- Job: space 20 arc magnets evenly inside a motor's steel cup while their glue sets, and give them a common stop. It stays in the motor.
- Datum: the plane where the magnets stop.
- Cup: bore 63.5 mm, with a shoulder 0.45 mm wide that this part rests on, 1.5 mm beyond the datum.
- Magnets: 20 mm long, 1.5 thick with the glue, 15.6° wide at a pitch of 18°. That leaves about 1.27 mm between neighbours at their inner faces.
- Inside stands a fixed 59.7 mm core; keep everything outside 60.3 mm.
- Loads: magnets pushing sideways as they go in, then only spin at 200 rpm. Warm, up to about 120 °C in a fault.
- It must not carry flux.
- 30,000 a year.

Twenty equal spacers on one ring are a moulding job, and plastic leaves the flux alone. PA6-GF30 stays stiff when warm.

The ring is 1.5 mm high, which fills the space between the cup's shoulder and the magnets. At 63.44 mm outside it leaves 0.03 a side for glue. Its wall is 1.4 mm, so the inside is 60.6 mm and clears the core by almost 0.5.

The fingers are 1.2 mm wide at the root, just under the gap between magnets. They are 12 mm long, not 20: that guides a magnet over more than half its length, and a longer finger would be thinner at its tip. They taper by 0.5° a side for the mould, and 0.2 mm chamfers at the tips lead the magnets in.

The ring's outer corner is chamfered 0.2 mm to sit in the shoulder's corner. Any gate mark on a bonded face must be trimmed flush.

The part in build123d (millimetres):

```python
"""Magnet cage. A ring that the magnets stop on, at z = 0, and a finger between each two of them."""

from build123d import *

MAGNET_SEAT_D = 63.5
POLES = 20
CAGE_T, CAGE_WALL, FINGER_W, FINGER_L, FINGER_DRAFT, FINGER_TIP = 1.5, 1.4, 1.2, 12, 0.5, 0.2
BOND = 0.03  # glue line


def section(*corners):
    """Half a round piece from (r, z) corners; a third number rounds the corner, or chamfers it if negative."""
    with BuildSketch(Plane.XZ) as half:
        with BuildLine():
            Polyline([c[:2] for c in corners], close=True)
        make_face()
        for r, z, size in (c for c in corners if len(c) == 3):
            corner = half.vertices().sort_by_distance((r, z, 0))[0]
            if size > 0:
                fillet(corner, size)
            else:
                chamfer(corner, -size)
    return half.sketch


outside = MAGNET_SEAT_D / 2 - BOND
with BuildPart() as finger:
    with BuildSketch():
        Rectangle(CAGE_WALL - 0.1, FINGER_W)
    extrude(amount=-FINGER_L, taper=FINGER_DRAFT)
    chamfer(finger.faces().sort_by(Axis.Z)[0].edges(), FINGER_TIP)
with BuildPart() as cage:
    revolve(section((outside - CAGE_WALL, 0), (outside, 0), (outside, CAGE_T, -0.2), (outside - CAGE_WALL, CAGE_T)), Axis.Z)
    with PolarLocations(outside - CAGE_WALL / 2, POLES, 180 / POLES):
        add(finger.part)

result = cage.part
```
